Background: a toy's wheels are driven from a worm wheel's shaft through one pair of gears under the gearbox. This is the driving gear of the pair.

- Shaft: 2 mm steel, knurled, turning at about 600 rpm. It comes down through the gearbox's base, and the gear is fixed to its lower end.
- Driven gear: 40 teeth, module 0.5, 18 mm from this shaft. Its teeth lie 0.6 to 3.1 mm above the chassis.
- Slows the drive by 1.25.
- Free height between the chassis and the gearbox's underside: 5.2 mm. The gear also has to limit how far the shaft can rise.
- Tooth force 3.3 N when a child pushes the toy along and the wheels skid; 26 mN·m on the shaft.
- Quiet running, greased. Yearly need: 100,000.

Forty teeth slowed by 1.25 call for 32, and with module 0.5 the pair then stands at exactly 18 mm. Acetal suits a quiet, greased gear and is moulded ready to use.

The teeth are 2.5 mm wide, like the mating ones. At 3.3 N they see about 3.3 / (0.5 × 2.5 × 0.36) = 7 MPa, so the width has plenty in hand.

A 5 mm hub rises to 4.4 mm. It does two jobs. It gives the knurled shaft about 4 mm of grip in a 1.94 mm bore, and its end stops 0.2 mm under the gearbox, which limits the shaft's rise. The bore has its lead-in at the hub's end, where the shaft enters.

A ring-shaped recess between hub and rim leaves a web of 1.4 mm, about as thick as the rim under the teeth. Even walls shrink evenly, which keeps the gear round.

CAD program (CadQuery, mm):

```python
"""Spur gear, hub up. z = 0 is its underside, 0.6 mm above the chassis. SHELF_Z (top of the chassis) and GEARBOX_Z (underside of the gearbox) are heights in the whole toy."""

import math
import cadquery as cq

LEAD_IN = 0.3  # chamfer of the bore's mouth
GEAR_BORE = 1.94
SHELF_Z = 25.4
MODULE = 0.5
BACKLASH = 0.06
SPUR_Z = 32
GEAR_FACE = 2.5
GEARBOX_Z = 30.6


def toward(length, angle):
    return length * math.cos(math.radians(angle)), length * math.sin(math.radians(angle))


SPUR_FOOT = SHELF_Z + 0.6


def gear_outline(count, module=MODULE):
    """Involute teeth of 20 degrees, the first on +x."""
    angle = math.radians(20)
    pitch = module * count / 2
    base, root, tip = pitch * math.cos(angle), pitch - module * 1.25, pitch + module * 0.9
    middle = (base + tip) / 2

    def involute(a):
        return math.tan(a) - a

    def half(r):
        return math.degrees(
            (module * math.pi / 2 - BACKLASH) / (2 * pitch)
            + involute(angle)
            - involute(math.acos(base / max(r, base)))
        )

    step = 360 / count
    outline = cq.Workplane("XY").moveTo(*toward(root, half(root) - step))
    for k in range(count):
        a = k * step
        outline = (
            outline.lineTo(*toward(root, a - half(root)))
            .lineTo(*toward(base, a - half(base)))
            .threePointArc(toward(middle, a - half(middle)), toward(tip, a - half(tip)))
            .lineTo(*toward(tip, a + half(tip)))
            .threePointArc(toward(middle, a + half(middle)), toward(base, a + half(base)))
            .lineTo(*toward(root, a + half(root)))
        )
    return outline.close()


count = SPUR_Z

hub = GEARBOX_Z - 0.2 - SPUR_FOOT
gear = gear_outline(count).extrude(GEAR_FACE)
gear = gear.union(cq.Workplane("XY").circle(5 / 2).extrude(hub))

ring_pocket = (
    cq.Workplane("XY")
    .workplane(offset=1.4)
    .circle((MODULE * count - 4) / 2)
    .circle(5.6 / 2)
    .extrude(GEAR_FACE - 1.4)
)
# The outer wall of the pocket is the larger circle, the inner one stands round the hub.
gear = gear.cut(ring_pocket)

gear = (
    gear.faces(">Z")
    .workplane(origin=(0, 0, hub))
    .hole(GEAR_BORE)
    .faces(">Z")
    .edges(cq.selectors.RadiusNthSelector(0))
    .chamfer(LEAD_IN)
)

result = gear
```
